A syringe carriage slides up and down this rod in an automatic injector. Heights count from the rim of the seat's floor in the base. The seat is a reamed 6.0 mm hole, 10 mm deep, whose floor is a 118° cone with a screw hole through it from below. At the top, a 3 mm plate with a 6.0 mm hole lies from 390 to 393 mm. Two dry polymer bushes of 6.04 mm bore run on the rod 154 mm apart, the lower one between 52 and 172 mm. At peak belt pull they press on it with 23 N each, in opposite directions. Grease and oil are forbidden, and solvent vapour is present. Yearly need: 4,000.

Dry bushes want a smooth, rustproof rod, so this is 303 stainless, ground to 5.98 mm. That leaves 0.06 mm in the bushes and 0.02 mm in both seats.

The load is a couple. With the carriage lowest, the end reaction is 23 x 154/380 = 9.3 N, and the moment at the upper bush is 9.3 x 184 = 1,710 N mm. On a section modulus of 21 mm³ that is 81 MPa. Strength is ample; bending is what limits the rod.

It is 394 mm long and ends 0.5 mm above the top plate. The foot is coned like the seat's floor, so one M3 screw from below pulls it down and centres it. Its thread hole is 9 mm deep. The top simply passes through the plate, with a 0.5 mm chamfer that leads the bushes on. The bar is sawn, turned at both ends, tapped and ground centreless.

The model, in CadQuery:

```python
"""Guide rod. It is screwed down on the floor of its seat in the base, and passes through the head plate.

The model's z = 0 is the rod's lower end, 0.5 mm below the rim of the seat's floor.
BASE_SEAT_Z and ROD_TOP count from the underside of the base's feet, 10 mm below that rim.
"""

import math
import cadquery as cq

SLIP = 0.02
BASE_SEAT_Z = 10
ROD_D, ROD_TAP, ROD_TOP, ROD_FOOT = 6, 9, 403.5, (5.8, 0.5, 118)  # its foot is a cone like the floor of its seat: across, high, angle

ROD_Z, ROD_END_D = BASE_SEAT_Z - ROD_FOOT[1], ROD_FOOT[0] - 2 * ROD_FOOT[1] * math.tan(math.radians(ROD_FOOT[2] / 2))

r, long, (cone, high, _) = (ROD_D - SLIP) / 2, ROD_TOP - ROD_Z, ROD_FOOT
rod = (
    cq.Workplane("XZ")
    .polyline([(0, ROD_TAP), (1.5, ROD_TAP), (1.5, 0), (ROD_END_D / 2, 0), (cone / 2, high), (r, high + 1), (r, long - 0.5), (r - 0.5, long), (0, long)])
    .close()
    .revolve(360, (0, 0, 0), (0, 1, 0))
)

result = rod
```
